A hand-pushed carriage runs on a polished stainless tube, Ø40, that is also a vacuum wall and must not be scored. Four identical bushes guide it, so we need 240 a year.

Each bush lies in an aluminium seat of Ø44, 5 mm long. The faces that close the seat are bored between 40.8 and 42 mm; the tightest must never reach the tube.

The carriage slides 300 mm out and back about 20 times a day and also turns on the tube. Grease is not allowed, since the whole rod is baked at 230 °C with the bushes in place. They must not seize on the tube or burst their seats then, and must still guide afterwards.

The highest load comes from a thumb screw that presses on the tube roughly midway between two bushes. At 400 N it puts about 210 N on one of them. Worn bushes are changed by pulling the carriage off the tube's end.

Dry sliding on a tube that must not be scored, plus a 230 °C bake, points to PEEK. I turn the bush from PEEK tube and slit it.

The bore is 40.2 mm, 0.1 mm clear of the tube on each side. The bush can wear about 0.28 mm before the tightest metal bore reaches the tube. Outside it is 43.96 mm, an easy fit by hand in the Ø44 seat, and the closing faces overlap it by about 1 mm or more. At 4.9 mm long it has 0.1 mm to grow endways.

The slit is 2 mm wide, for the bake. PEEK grows about 50 × 10⁻⁶ per kelvin up to 143 °C and some 120 × 10⁻⁶ above, so the 132 mm mean circumference lengthens by about 2.2 mm. The aluminium seat, 138 mm round, grows by only about 0.7 mm. A closed ring would jam in it; this one closes its slit instead, by about 1.5 mm, and about 0.5 mm stays open.

The 0.3 mm edge chamfers leave 4.3 mm of running length. At 210 N the mean pressure is 210 / (40.2 × 4.3) = 1.2 N/mm².

The model, in FreeCAD:

```python
"""Slide bush."""

import FreeCAD as App
import Part
from FreeCAD import Vector

EDGE = 0.3
PILOT_PLAY = 0.04  # on the diameter of a spigot
LOOSE_PLAY = 0.1
UNDERSIDE = 270
BUSH_SEAT_D, BUSH_SEAT_L = 44, 5
BUSH_D, BUSH_BORE, BUSH_L = BUSH_SEAT_D - PILOT_PLAY, 40.2, BUSH_SEAT_L - LOOSE_PLAY
BUSH_SLIT = 2  # takes up the PEEK's growth at bakeout


def ring(outside, bore, length, edge=0.0):
    piece = Part.makeCylinder(outside / 2, length).cut(Part.makeCylinder(bore / 2, length))
    if edge:
        piece = piece.makeChamfer(edge, [e for e in piece.Edges if isinstance(e.Curve, Part.Circle)])
    return piece


outside = BUSH_D
bore = BUSH_BORE
length = BUSH_L
slit = BUSH_SLIT
edge = EDGE

whole = ring(outside, bore, length, edge)

# The slit is cut along +x, then turned to the underside
gap = Part.makeBox(outside, slit, 2 * length, Vector(0, -slit / 2, -length / 2))
piece = whole.cut(gap).rotated(Vector(0, 0, 0), Vector(0, 0, 1), UNDERSIDE)

result = piece
Part.show(result)
```
